A child's foot support turns freely on a crank. This part joins the crank to the support's bearing.

- Datum: the crank's outer face. The crank is 12 mm thick, with an M14 × 1.5 through thread; a disc covers its back.
- A grub screw in the crank's edge presses on the thread 8 mm inside the datum.
- Bearing: double-row 3202, 15 × 35 × 15.9 mm, from 4 to 19.9 mm outside the datum. Its inner ring is 20.2 mm across at the face and must be held both ways.
- A cap closes the support's 30 mm bore from 23 mm outward. With the cap off, this bore is the only access for a tool.
- Load: 200 N, 80 mm from the datum, turning round the part once per revolution.
- It is moved between two crank holes by hand and tightened to 35 Nm.
- 400 a year.

The load bends the part with 200 N × 80 mm = 16 Nm, and its direction rotates, so fatigue governs. A 22 mm collar seats on the crank's face and carries that bending. If the thread relief took it all, its 11.8 mm section (161 mm³) would see 99 MPa. Tempered 42CrMo4 covers this, and the relief has 1 mm radii.

The collar steps down to 20 mm before the bearing, so that it touches only the inner ring. The 15 mm seat is ground for a press fit, and a circlip holds the ring on the outside.

The thread ends 11.5 mm inside the crank: it passes the grub screw but stops short of the disc.

Access is only along the axis, so the outer end has an 8 mm hexagon socket, 8 mm deep, with a drilled space below for the broach's chips. The part ends at 22.5 mm, just under the cap.

It is turned and threaded from bar, then blackened.

The part in build123d (millimetres):

```python
"""Spindle."""

import math
from build123d import *

DOWN = (Align.CENTER, Align.CENTER, Align.MAX)
CUT, PRIVATE = Mode.SUBTRACT, Mode.PRIVATE
B3202 = (15, 35, 15.9, 20.2)
SHAFT_CLIPS = {40: (37.5, 1.75, 1.85), 15: (14.3, 1, 1.1), 14: (13.4, 1, 1.1), 12: (11.5, 1, 1.1)}  # DIN 471
SEAT_TIGHT = 0.01
SPINDLE_THREAD = 14
SPINDLE_TIP = -11.5
SPINDLE_RELIEF = (11.8, 2.5, 1)
COLLAR_D = 22
PEDAL_COLLAR = 4
SPINDLE_SOCKET = (8, 8)
SPINDLE_HEXAGON = (19, 6.5)


def chamfered(section):
    """The corners of a half section (radius, z, chamfer), with its chamfers put in."""
    points = []
    for before, here, after in zip(section[-1:] + section, section, section[1:] + section[:1]):
        c = here[2] if len(here) > 2 else 0
        points += [tuple(h + (o - h) * c / math.dist(here[:2], other[:2]) for h, o in zip(here[:2], other)) for other in (before, after)] if c else [here]
    return points


def turned(section, grooves=()):
    """A half section turned about Z; grooves are (diameter of the face, diameter of the floor, from, to)."""
    with BuildPart(mode=PRIVATE) as p:
        with BuildSketch(Plane.XZ):
            Polygon(*chamfered(section), align=None)
            for face, floor, z0, z1 in grooves:
                with Locations((face / 2, (z0 + z1) / 2)):
                    Rectangle(abs(face - floor), abs(z1 - z0), mode=CUT)
        revolve(axis=Axis.Z)
    return p.part


def clip_groove(d, start, way):
    return (d, SHAFT_CLIPS[d][0], *sorted((start, start + way * SHAFT_CLIPS[d][2])))


def spindle_section(collar):
    """The collar seats on the crank and carries the bending; behind the bearing's seat comes a circlip."""
    seat, shoulder, top = (B3202[0] + SEAT_TIGHT) / 2, (B3202[3] - 0.2) / 2, collar + B3202[2] + 2.6
    return [(0, SPINDLE_TIP), (SPINDLE_THREAD / 2, SPINDLE_TIP, 1), (SPINDLE_THREAD / 2, 0), (COLLAR_D / 2, 0, 0.3), (COLLAR_D / 2, min(collar - 1, SPINDLE_HEXAGON[1]), 0.3),
            (shoulder, min(collar - 1, SPINDLE_HEXAGON[1])), (shoulder, collar), (seat, collar), (seat, top, 0.5), (0, top)]


def spindle_groove(collar):
    return clip_groove(B3202[0], collar + B3202[2], 1)


def spindle(collar):
    floor, width, radius = SPINDLE_RELIEF
    with BuildPart(mode=PRIVATE) as p:
        add(turned(spindle_section(collar), [spindle_groove(collar)]))
        with BuildSketch(Plane.XZ):
            with Locations((floor / 2, 0)):
                RectangleRounded(4, width, radius, align=(Align.MIN, Align.MAX))
        revolve(axis=Axis.Z, mode=CUT)
    return p.part


flats, depth = SPINDLE_SOCKET
with BuildPart() as p:
    add(spindle(PEDAL_COLLAR))
    top = Plane(p.faces().sort_by(Axis.Z)[-1].center())
    with BuildSketch(top):  # for an 8 mm hexagon key
        RegularPolygon(flats / 2 + 0.05, 6, major_radius=False)
    extrude(amount=-depth, mode=CUT)
    with Locations(top):  # room for the broach's chips
        Cylinder(flats / 2, depth + 2, align=DOWN, mode=CUT)

result = p.part
```
